Two M12 eye bolts at the port bow of a 3 m uncrewed boat take mooring and towing lines, and this part strengthens the hull's side behind them. The side is a curved, hand-laid laminate of glass and vinylester, 3 mm thick. Measured from the aft face of the bow bulkhead, the bolts stand 67 and 262 mm aft, both 47 mm below the underside of the deck's edge clamp; each bears inside on a 75 mm disc. A frame 182 mm aft of the bulkhead will be notched to pass over the part. One eye may see a 1.5 kN snatch, and bilge water reaches the area. Forty are needed a year.

The part must follow a curved surface without a gap, so I lay it as two more plies on the inside of the hull before that cures: 0.7 mm of glass mat and 0.8 mm of woven roving in vinylester. It needs no tool or glue of its own.

The wall grows from 3 to 4.5 mm, which makes it (4.5 / 3)² = 2.25 times as strong in bending. I estimate 57 MPa for the snatch, against 187 for the laminate; a pull test must confirm it.

One piece, 358 mm long and 113 mm high, serves both bolts. It starts 4 mm behind the bulkhead and stops 1 mm under the clamp. At least 25 mm of it lies beyond the discs fore and aft. The 13.5 mm bolt holes are drilled through hull and doubler together, so they line up.

CAD program (build123d, mm):

```python
"""Fore port doubler, drawn where it stands in the boat: x to port from the centreline, y aft, z up.

The aft face of the bow bulkhead is at y = 458, the underside of the deck's edge clamp at z = 789.
"""

import functools
import math
from build123d import *

LENGTH = 3000
DECK_Z = 800
KEEL_Z = 400  # flat of the bottom
MAT, ROVING = ("glass mat 300 g/m2", 0.7, 1000), ("glass woven roving 600 g/m2", 0.8, 1250)
SOLID_LAYUP = (MAT, ROVING, MAT, ROVING)  # 40 % glass; by ISO 12215-5, 187 MPa in bending, 132 in its plane, E 10 GPa
DOUBLER_LAYUP = (MAT, ROVING)  # inside the hull, behind each pair of eyes: a 1.5 kN snatch gives 57 MPa there; a 1 kN knock amid the longest bay, 87
SKIN, DOUBLER_T = (round(sum(ply[1] for ply in layup), 1) for layup in (SOLID_LAYUP, DOUBLER_LAYUP))
UNDER_DECK = DECK_Z - SKIN
DECK_NOSE = 38
OVERHANG = 20  # of the rim beyond the topsides
STEM_RAKE = 10
TRANSOM_RAKE = 14
RUN_Y, RUN_ANGLE, RUN_BLEND = 1900, 11, 2000  # where and how the bottom rises to the transom
STATIONS = (4, 30, 110, 260, 540, 1000, 1500, 2000, 2500, 3000)  # aft of the stem
OFFSETS = (  # share of the depth, set-back of the stem, half breadths at the stations
    (-0.04, 0, (19, 71, 162, 246, 321, 382, 397, 393, 371, 345)),
    (0.12, 0, (13, 50, 127, 212, 297, 368, 388, 386, 366, 342)),
    (0.26, 0, (10, 34, 93, 174, 269, 351, 376, 377, 360, 338)),
    (0.43, 0, (9, 26, 69, 139, 236, 326, 356, 362, 350, 331)),
    (0.60, 0, (9, 23, 57, 114, 203, 296, 330, 339, 334, 319)),
    (0.76, 0, (9, 21, 47, 92, 167, 254, 290, 301, 305, 297)),
    (0.89, 8, (8, 18, 36, 66, 122, 196, 232, 245, 253, 252)),
    (0.97, 45, (8, 15, 26, 44, 80, 137, 169, 182, 190, 191)),
    (1.03, 120, (8, 13, 18, 25, 42, 76, 100, 112, 118, 120)),
)
THRUSTER_Y = 2525
THRUSTER_PAD_Z = 500
RUDDER_Y = 2830
RUDDER_PAD_Z = 570
RUDDER_SPIGOT = 30
EYE_YS, EYE_Z, EYE_D = (525, 720, 2115, 2310), DECK_Z - 58, 12
DOUBLERS, DOUBLER_FOOT = {"Fore": (462, 820), "Aft": (2072, 2396)}, DECK_Z - 125  # their ends and lower edge
OUTLET_Y, OUTLET_Z = 2225, DECK_Z - 100  # bilge outlet to starboard
OUTLET_HOLE = 27
SONAR_X, SONAR_BOLT_Z, SONAR_BOLT_PITCH = 262, 662, 36
KEEL_Y, KEEL_BOLT_PITCH = 1300, 130
THRUSTER_BOLTS = (56, 116)
STRUT_D = 30
CLEAR = {3: 3.4, 4: 4.5, 5: 5.5, 6: 6.6, 8: 9, 10: 11, 12: 13.5}  # clearance holes by thread
SIDES = (1, -1)


def tan(degrees):
    return math.tan(math.radians(degrees))


def grid(dx, dy, x=0, y=0):
    """The four corners of a rectangle about (x, y)."""
    return [(x + i * dx / 2, y + j * dy / 2) for j in (-1, 1) for i in (-1, 1)]


def facing(point, z_dir, x_dir=None):
    return Plane(origin=point, z_dir=z_dir, x_dir=x_dir).location


def drill(d, places, depth=500):
    """Holes along the z of each place, to depth on both sides of it."""
    return [(p if isinstance(p, Location) else Location(p)) * Solid.make_cylinder(d / 2, 2 * depth, Plane.XY.offset(-depth)) for p in places]


def bottom_z(y):
    """Height of the bottom on the centreline."""
    reach = RUN_BLEND * tan(RUN_ANGLE / 2)
    into = y - RUN_Y + reach
    if into > reach * (1 + math.cos(math.radians(RUN_ANGLE))):
        return KEEL_Z + (y - RUN_Y) * tan(RUN_ANGLE)
    return KEEL_Z + RUN_BLEND - math.sqrt(RUN_BLEND**2 - max(into, 0) ** 2)


def transom_y(z):
    return LENGTH - OVERHANG - (DECK_Z - z) * tan(TRANSOM_RAKE)


def fair_surface(rings):
    """A surface lofted through lines that run from the port quarter round the stem to the starboard quarter."""
    spans = [math.sqrt(s) for s in STATIONS]
    if len(rings[0]) == 2 * len(STATIONS) + 1:
        knots = [-s for s in spans[::-1]] + [0] + spans
    else:
        knots = list(range(len(rings[0])))
    return Shell.make_loft([Wire([Edge.make_spline(ring, parameters=knots)]) for ring in rings]).face()


@functools.cache
def topsides(wall=0):
    """The outer surface through the table of offsets, or the one that lies wall inside it."""
    if wall:
        outer = topsides()
        inward = -1 if outer.normal_at(0.1, 0.5).X * outer.position_at(0.1, 0.5).X > 0 else 1
        across = [math.copysign(abs(k / 24) ** 1.5, k) / 2 + 0.5 for k in range(-24, 25)]
        return fair_surface([[outer.position_at(u, v / 12) + outer.normal_at(u, v / 12) * inward * wall for u in across] for v in range(13)])
    rings = []
    for share, set_back, breadths in OFFSETS:
        stem = DECK_NOSE + OVERHANG + set_back - share * (DECK_Z - KEEL_Z) * tan(STEM_RAKE)
        ys = [stem + s * (LENGTH + 58 - stem) / STATIONS[-1] for s in (0, *STATIONS)]
        port = [Vector(b, y, DECK_Z - share * (DECK_Z - bottom_z(y))) for b, y in zip((0, *breadths), ys)]
        rings.append(port[::-1] + [Vector(-p.X, p.Y, p.Z) for p in port[1:]])
    return fair_surface(rings)


@functools.cache
def on_surface(y, z, wall=0):
    """The point of the port topsides at y and z, with its outward normal."""
    face, u, v, step = topsides(wall), 0.3, 0.4, 1e-4
    for _ in range(40):
        here = face.position_at(u, v)
        du, dv = (face.position_at(u + step, v) - here) / step, (face.position_at(u, v + step) - here) / step
        miss_y, miss_z, det = y - here.Y, z - here.Z, du.Y * dv.Z - dv.Y * du.Z
        if abs(miss_y) + abs(miss_z) < 1e-4:
            break
        u = min(max(u + (miss_y * dv.Z - miss_z * dv.Y) / det, 0), 0.49)
        v = min(max(v + (miss_z * du.Y - miss_y * du.Z) / det, 0), 0.999)
    normal = face.normal_at(u, v)
    return here, normal * math.copysign(1, normal.X)


def on_side(y, z, side=1):
    """A place on the outside of the topsides, its z pointing out and its x up."""
    point, normal = (Vector(side * v.X, v.Y, v.Z) for v in on_surface(y, z))
    return facing(point, normal, Vector(0, 0, 1) - normal * normal.Z)


def on_transom(x, z):
    return Location((x, transom_y(z), z), (-90 - TRANSOM_RAKE, 0, 0))


EYES = [on_side(y, EYE_Z, side) for side in SIDES for y in EYE_YS]
OUTLET = on_side(OUTLET_Y, OUTLET_Z, -1)
SONAR_BOLTS = [on_transom(SONAR_X + side * SONAR_BOLT_PITCH / 2, SONAR_BOLT_Z) for side in SIDES]
KEEL_BOLTS = [(0, KEEL_Y + side * KEEL_BOLT_PITCH / 2) for side in SIDES]
HULL_HOLES = (  # diameter, and places on the outer face
    (CLEAR[EYE_D], EYES),
    (OUTLET_HOLE, [OUTLET]),
    (CLEAR[5], SONAR_BOLTS),
    (CLEAR[10], [facing((x, y, KEEL_Z), (0, 0, -1)) for x, y in KEEL_BOLTS]),
    (CLEAR[8], [facing((x, y, THRUSTER_PAD_Z), (0, 0, -1)) for x, y in grid(*THRUSTER_BOLTS, 0, THRUSTER_Y)]),
    (STRUT_D + 2, [facing((0, THRUSTER_Y, THRUSTER_PAD_Z), (0, 0, -1))]),
    (RUDDER_SPIGOT + 0.5, [facing((0, RUDDER_Y, RUDDER_PAD_Z), (0, 0, -1))]),
)


def doubler_layers(name, side, margin=0):
    """A block through the topsides, parted into the room, the doubler, and the hull that it is laid on."""
    (fore, aft), top = DOUBLERS[name], CLAMP_Z - GLUE_LINE
    with BuildPart() as block:
        with Locations((side * 250, (fore + aft) / 2, (DOUBLER_FOOT + top) / 2)):
            Box(400, aft - fore + 2 * margin, top - DOUBLER_FOOT + 2 * margin)
        for wall in (SKIN, SKIN + DOUBLER_T):
            split(bisect_by=topsides(wall), keep=Keep.BOTH)
    return sorted(block.solids(), key=lambda layer: side * layer.center().X)


def doubler_holes(name, side):
    fore, aft = DOUBLERS[name]
    return [(d, place) for d, places in HULL_HOLES[:2] for place in places if fore < place.position.Y < aft and side * place.position.X > 0]


PLY = 8
GLUE_LINE = 1  # filled and filleted with thickened epoxy, at the notches too
CLAMP_Z = UNDER_DECK - PLY
name = "Fore"
side = 1

with BuildPart() as doubler:
    add(doubler_layers(name, side)[1])
    for d, place in doubler_holes(name, side):
        add(drill(d, [place], 3 * SKIN), mode=Mode.SUBTRACT)

result = doubler.part
```
